- Holds the battery in a foam flying wing, so that straps do not cut the foam.
- Datum: the centreline and the battery's rear end; forward is positive.
- Battery: 44 wide, 132 long, 22 high, 265 g. Its front end rests on the fuselage beyond the part.
- Two straps, 20 mm wide and 1 mm thick, pass under the part and round the battery at 12 and 64 mm.
- The pack is laid in behind and slid forward through the slack straps. Pilots shift it to set the balance.
- A strip of hook tape, 25 x 100 mm, is stuck on top.
- Below are two foam rails, 4.2 mm wide, their middles 28 mm to each side. The flat floor runs from −130 to 90 mm on the centreline, but over the rails it ends at 80 mm.
- Landing at 10 g: 26 N, in any direction.
- One per aircraft, 8,000 a year.

The pack presses with only 26 N, so a thin plate will do, provided that it spreads the straps' pull over the foam. I mould it in ABS, 1.4 mm thick, 62 mm wide and 140 mm long, and glue it to the rails.

It starts 60 mm behind the battery's rear end. The pack can rest there before it slides forward, and the hook tape has room to hold it further back when the balance needs it.

Four slots, 4 by 21.5 mm, stand against the battery's sides. The straps then rise straight up and grip the pack without pulling outward. Outside each slot 6 mm of plate remains, which carries the strap's pull to the glue.

Four larger openings save mass between the straps and at the rear. As a flat plate it needs only a simple two-part tool, gated on a long side.

The part in CadQuery (millimetres):

```python
"""Battery tray.

The origin is the middle of its underside, 10 mm ahead of the battery's rear end; y runs forward, z up.
"""

import cadquery as cq

TRAY_SIZE = (62, 140, 1.4)
STRAP_Y = (2, 54)
STRAP_W = 20
BATTERY = (44, 132, 22)
STRAP_T = 1

width, length, thick = TRAY_SIZE

strap_slots = (
    cq.Workplane("XY")
    .pushPoints([(side * (BATTERY[0] / 2 + STRAP_T), y) for side in (1, -1) for y in STRAP_Y])
    .rect(4, STRAP_W + 1.5)
    .extrude(thick)
    .edges("|Z")
    .fillet(1)
)

tray = (
    cq.Workplane("XY")
    .rect(width, length)
    .extrude(thick)
    .edges("|Z")
    .fillet(5)
    .cut(strap_slots)
)

slots = (
    cq.Workplane("XY")
    .pushPoints([(0, -59), (0, -43)])
    .slot2D(42, 11)
    .extrude(thick)
)
side_slots = (
    cq.Workplane("XY")
    .pushPoints([(-20, 28), (20, 28)])
    .slot2D(22, 8, 90)
    .extrude(thick)
)

result = tray.cut(slots).cut(side_slots)
```
